The battery of a hose-fed robot is lifted out through an opening in the front of its hull. Design the lid, which also carries two lamps and a camera. Lengths run back from the nose wall's outer face, widths from the centre line.

- The hull is 436 wide. The opening runs from 33 to 319, 364 wide.
- The rim has M6 threads at ±160 and ±60 at 17 and 333, and at ±200 at 65, 185 and 305.
- A foam gasket squeezed to 2 mm lies between.
- The fixed deck begins at 351.5.
- Lamps: one M8 stud each at ±141, 67 back.
- Camera bracket: two M6 screws from above on the centre line, at 40 and 66.
- Three 5 mm leads pass through, sealed.
- 30 mm is free above the battery.
- One person lifts it off.
- Exposed to hose spray and heat. Quantity: 100 a year.

A flat lid needs no tooling and lies on the gasket everywhere, so I cut it by laser from 4 mm S235. It measures 446 × 355.5 mm and weighs 5 kg, which one person handles easily. It overhangs nose and sides by 5 mm, and leaves a 1 mm gap to the deck.

The thickness also serves the leads. Three holes are tapped M12 × 1.5 straight into the sheet for cable glands, which gives 2.7 turns. The outer two lie 68 mm behind the lamps, so the outside leads stay short.

The camera's M6 screws would find only 4 mm of thread, and they are undone in service. Their holes are 8.7 mm, for clinch nuts pressed in from below. Fourteen 6.6 mm clearance holes match the rim's threads; none is more than 120 mm from the next along its row. The corners are rounded by 2 mm, and powder coating protects the steel.

The model, in CadQuery:

```python
"""Hatch. Its top lies at z = 0. y runs back, with the nose wall's outer face at y = -605.

The lists of holes also serve the fixed deck; those behind y = -254.5 miss the lid.
"""

import cadquery as cq

CLEAR = {3: 3.4, 4: 4.5, 5: 5.5, 6: 6.6, 8: 9, 10: 11, 12: 13.5}  # ISO 273 medium
SOCKET_D = 16
LOOM_SOCKET_D = 20
DECK_W = 446
DECK_L = 1220
DECK_T = 4
DECK_ROW, DECK_SEAM, SEAM_GAP = (-160, -60, 60, 160), -254, 1
DECK_SCREWS = [(x, -540 + 120 * k) for x in (-200, 200) for k in range(10)] + [(x, y) for x in DECK_ROW for y in (-588, -272, -228, 588)]
BREATHER = (-140, 60)
BEAM_YS = (-25, 140)
PEDESTAL_BOLTS = [(x, y) for x in (-95, 95) for y in BEAM_YS]
LAMPS = [(-141, -538), (141, -538)]
CAMERA_Y = -552
CAMERA_SCREWS = (-13, 13)
BEACON, ANTENNAS = (-162, 462), {"Data antenna": ((152, 475), 430, 855), "Video antenna": ((-162, 530), 565, 1015)}  # place, coil, tip
DECK_GLANDS = [(-141, -470), (0, -455), (141, -470)]
LOOM_SOCKET, COVER_SOCKETS = (-55, -108), {"pressure": (140, 42), "throttle": (140, 95)}  # in the fixed deck
MAST = (114, 373)
MAST_BOLTS = [(-24, 0), (24, 0), (0, -24), (0, 24)]
MAST_CABLE = (-20, -20)
MAST_LEADS = [(MAST_CABLE[0], s * MAST_CABLE[1]) for s in (-1, 1)]
MAST_LEAD_HOLE = 23
ARCH_SCREWS = [(-112, 512), (112, 512)]
DECK_NUTS, CLINCH_HOLE = [*ARCH_SCREWS, *[(0, CAMERA_Y + y) for y in CAMERA_SCREWS]], 8.7

y0 = -DECK_L / 2
y1 = DECK_SEAM - SEAM_GAP / 2

deck = (
    cq.Workplane("XY")
    .pushPoints([(0, (y0 + y1) / 2)])
    .rect(DECK_W, y1 - y0)
    .extrude(-DECK_T)
    .edges("|Z")
    .fillet(2)
)
deck = (
    deck.pushPoints(DECK_SCREWS).hole(CLEAR[6], DECK_T)
    .pushPoints(PEDESTAL_BOLTS).hole(CLEAR[10], DECK_T)
    .pushPoints(DECK_NUTS).hole(CLINCH_HOLE, DECK_T)
    .pushPoints([*LAMPS, *[(MAST[0] + x, MAST[1] + y) for x, y in MAST_BOLTS]]).hole(CLEAR[8], DECK_T)
    .pushPoints([MAST]).hole(13, DECK_T)
    .pushPoints([(MAST[0] + x, MAST[1] + y) for x, y in MAST_LEADS]).hole(MAST_LEAD_HOLE, DECK_T)
    .pushPoints([*DECK_GLANDS, BREATHER]).hole(12, DECK_T)
    .pushPoints([BEACON, *[a[0] for a in ANTENNAS.values()]]).hole(16.3, DECK_T)
    .pushPoints(list(COVER_SOCKETS.values())).hole(SOCKET_D, DECK_T)
    .pushPoints([LOOM_SOCKET]).hole(LOOM_SOCKET_D, DECK_T)
)

result = deck
```
